- Keeps the stray field of a brake coil away from two magnetic encoder chips, on a board 7 mm behind the plate.
- It lies on the rear face of the brake, Ø60, which is held by three M2.5 screws on a 53 mm circle at 0°, 120° and 240°.
- A turning hub of Ø31 reaches 0.5 mm into it, on the common axis.
- Three motor leads of Ø2.1, side by side and 6.5 wide together, rise past it at 270°, 24.5 mm from the axis. One brake lead of Ø1.6 rises at 54°, at 23.5 mm. All have their plugs on before the plate goes in.
- A housing of Ø62.6 surrounds it.
- Dry, with some brake dust. 3,000 a year.

Only a magnetic material turns the coil's field aside, so aluminium is out. I take soft DC01 sheet, 1 mm thick, laser cut, tumbled and zinc plated against rust.

The outside is Ø60, like the brake, which leaves 1.3 mm to the housing. The Ø32 bore clears the turning hub by 0.5 mm and otherwise stays as small as it can, since every opening lets field through.

The leads already carry their plugs, so closed holes would have to be as large as those. Two notches open to the rim instead, and the leads are laid in from the side: 9 mm wide for the motor's three, 4 mm for the brake's one. Three 2.7 mm holes share the brake's screws, so the plate needs no fastening of its own.

The part in CadQuery (millimetres):

```python
"""Shield plate 60. Its rear face, toward the board, lies on z = 0, and the brake on z = 1. Angles run anticlockwise as seen from the brake."""

from math import cos, radians, sin
import cadquery as cq


def polar(radius, angle):
    return radius * cos(radians(angle)), radius * sin(radians(angle))


CLEAR = {2: 2.2, 2.5: 2.7, 3: 3.4, 4: 4.5, 5: 5.5, 6: 6.6}
SHIELD_T = 1
SHIELD_BORE = 32
BRAKE_POSTS = (0, 120, 240)
MOTOR_LEAD, BRAKE_LEAD, NOTCH_R = dict(at=270, notch=9, corner=3), dict(at=54, notch=4, corner=1.5), 21

brake_d, brake_pcd, lead_r = 60, 53, 24.5
notch_r = lead_r - 2.5


def lead_notch(lead, radius=NOTCH_R):
    """Open to the rim, so that a lead is laid in from the side, with its plug on."""
    return (
        cq.Workplane("XY")
        .box(30, lead["notch"], 3 * SHIELD_T)
        .edges("|Z")
        .fillet(lead["corner"])
        .translate((radius + 15, 0, SHIELD_T / 2))
        .rotate((0, 0, 0), (0, 0, 1), lead["at"])
    )


shield = (
    cq.Workplane("XY")
    .circle(brake_d / 2)
    .circle(SHIELD_BORE / 2)
    .pushPoints([polar(brake_pcd / 2, a) for a in BRAKE_POSTS])
    .circle(CLEAR[2.5] / 2)
    .extrude(SHIELD_T)
    .cut(lead_notch(MOTOR_LEAD, notch_r))
    .cut(lead_notch(BRAKE_LEAD))
)

result = shield
```
